Needed: 6,000 guards a year that keep a slack chain from climbing out of a hoist's sheave.

All radii are from the sheave's axis, all angles from one line through it.
- The sheave is 84 mm across and 40 mm wide. Seated upright links reach out to 50.2 mm; flat links lie in pockets, with their undersides 26 mm out.
- Guide rollers stand at a radius of 64 mm, at -52° and 142°. They are 40 mm across, with a groove 12 mm wide down to 18 mm diameter. The chain must find no gap to catch in between roller and guard.
- Side plates, 6 mm thick and 50 mm apart, have 9 mm round holes at a radius of 58.5 mm, at -26°, 45° and 116°. Covers close the holes outside.
- The top hook's holder swings as near as 67 mm.

The guard takes knocks from loose chain, not the load, and gets wet.

The guard is a 3 mm S355 strip, blanked flat with all its tabs and then rolled into a horseshoe of 57 mm inside radius. Blanking and rolling suit 6,000 a year, and zinc plating protects it from splashes.

At 57 mm it stands 6.8 mm off the seated links, so a running chain does not rub. A chain that rises by those 6.8 mm still has the underside of its flat links at about 33 mm, well inside the sheave's 42 mm rim, and drops back into its pockets.

The band is 40 mm wide, as wide as the sheave, and stops just short of the rollers' rims. From there a 10 mm tongue runs on into each roller's groove and bridges the gap.

Three pairs of tabs, 8 mm wide, enter the holes in the plates. Wider shoulders beside them stop 0.2 mm short of each plate, so the guard is trapped between the plates and needs no screws.

CAD program (build123d, mm):

```python
"""Chain guard."""

import math
from build123d import *

GAP = 25
PLATE = 6
SIDE = GAP + PLATE
ROLLERS_AT = (-52, 142)
GUARD_R = 57
GUARD_T = 3
GUARD_TABS = (-26, 45, 116)
GUARD_STEPS = [(9, 10), (19, 40)]  # degrees short of the rollers and width: of the tongues in their grooves, and of the band
TAB_STEPS = [(13, GAP - 0.2), (8, SIDE - 0.2)]  # width and reach of the shoulder, and of the tab

with BuildPart() as p:
    bands = [(ROLLERS_AT[0] + short, ROLLERS_AT[1] - ROLLERS_AT[0] - 2 * short, width) for short, width in GUARD_STEPS]
    steps = [(math.degrees(length / (GUARD_R + GUARD_T / 2)), 2 * reach) for length, reach in TAB_STEPS]
    for start, arc, width in bands + [(a - arc / 2, arc, width) for a in GUARD_TABS for arc, width in steps]:
        with BuildSketch(Plane.XZ.rotated((0, 0, start))):
            with Locations((GUARD_R + GUARD_T / 2, 0)):
                Rectangle(GUARD_T, width)
        revolve(axis=Axis.Z, revolution_arc=arc)

result = p.part
```
